Each end of an open HTD 5M belt, 20 mm wide, must be gripped under a carriage over six teeth. The belt runs teeth down in a fixed channel 25 mm wide and 6.6 mm deep. Above the channel's floor, the tips of the belt's teeth lie at 3.9 mm, its land between teeth at 5.9 mm and its back at 7.7 mm. A holder 20.3 mm wide and 30 mm long presses on the back; it has M3 threads in both flanks, 10.4 mm above the floor and 5 and 25 mm from its end, and widens to a shoulder at 13.4 mm. The part travels with the belt and must not touch the channel. The pull reaches 126 N on top of the belt's preload. It is laid in the channel first, and the belt is put in from above. We need 1,200 a year.

The belt must be laid in from above and then closed in, so the clamp is a trough: a toothed floor between two cheeks, which the holder shuts like a lid. Six teeth share the pull of 126 N, 21 N each, and the preload comes on top. With a preload as large as the pull, which keeps the slack side taut, they hold 252 N, 42 N each.

It is milled from 6061 flat bar. Cutting a belt tooth form would need a special cutter, so six 3.2 mm holes are drilled across the bar at 5 mm pitch. Milling the trough down to their centres lays them open as round grooves, with teeth 1.8 mm wide left between them. These end 0.46 mm below the belt's land, so they clear the radii at the roots of its teeth.

The trough is 20.4 mm wide for belt and holder. With 1.8 mm cheeks the clamp is 24 mm wide, which leaves 0.5 mm to each side of the channel, and its underside runs 0.8 mm above the floor. Two 3.3 mm holes in each cheek take M3 screws into the holder. Their heads pass above the channel's edge.

The model, in CadQuery:

```python
"""Belt clamp. x runs along the belt from the clamp's end; z = 0 is the pulleys' axis, 9.4 mm below the channel's floor."""

import math
import cadquery as cq

BELT_PITCH, BELT_W, PULLEY_TEETH = 5, 20, 20
PITCH_R = PULLEY_TEETH * BELT_PITCH / (2 * math.pi)
LAND_R = PITCH_R - 0.57
TOOTH_H = 2.06
CLAMP_TEETH, CLAMP_BOTTOM, CLAMP_TOP, CLAMP_CHEEK, CLAMP_PLAY = 6, 10.2, 22.6, 1.8, 0.2
CLAMP_GROOVE_D = 3.2
CLAMP_SCREW_X = (5, 25)
CLAMP_SCREW_Z = 19.8
CLAMP_HOLE_D = 3.3
HOLDER_LENGTH = CLAMP_TEETH * BELT_PITCH
CLAMP_GROOVE_X, CLAMP_FLOOR = [(k + 0.5) * BELT_PITCH for k in range(CLAMP_TEETH)], LAND_R - TOOTH_H + CLAMP_GROOVE_D / 2


def clamp_widths(extra):
    """Between the clamp's cheeks, and over them."""
    inside = BELT_W + extra + 2 * CLAMP_PLAY
    return inside, inside + 2 * CLAMP_CHEEK


extra = 0

inside, outside = clamp_widths(extra)

channel = (
    cq.Workplane("YZ")
    .polyline([
        (-outside / 2, CLAMP_BOTTOM),
        (outside / 2, CLAMP_BOTTOM),
        (outside / 2, CLAMP_TOP),
        (inside / 2, CLAMP_TOP),
        (inside / 2, CLAMP_FLOOR),
        (-inside / 2, CLAMP_FLOOR),
        (-inside / 2, CLAMP_TOP),
        (-outside / 2, CLAMP_TOP),
    ])
    .close()
    .extrude(HOLDER_LENGTH)
)

grooves = (
    cq.Workplane("XZ")
    .pushPoints([(x, CLAMP_FLOOR) for x in CLAMP_GROOVE_X])
    .circle(CLAMP_GROOVE_D / 2)
    .extrude(outside, both=True)
)

screw_holes = (
    cq.Workplane("XZ")
    .pushPoints([(x, CLAMP_SCREW_Z) for x in CLAMP_SCREW_X])
    .circle(CLAMP_HOLE_D / 2)
    .extrude(outside, both=True)
)

result = channel.cut(grooves).cut(screw_holes)
```
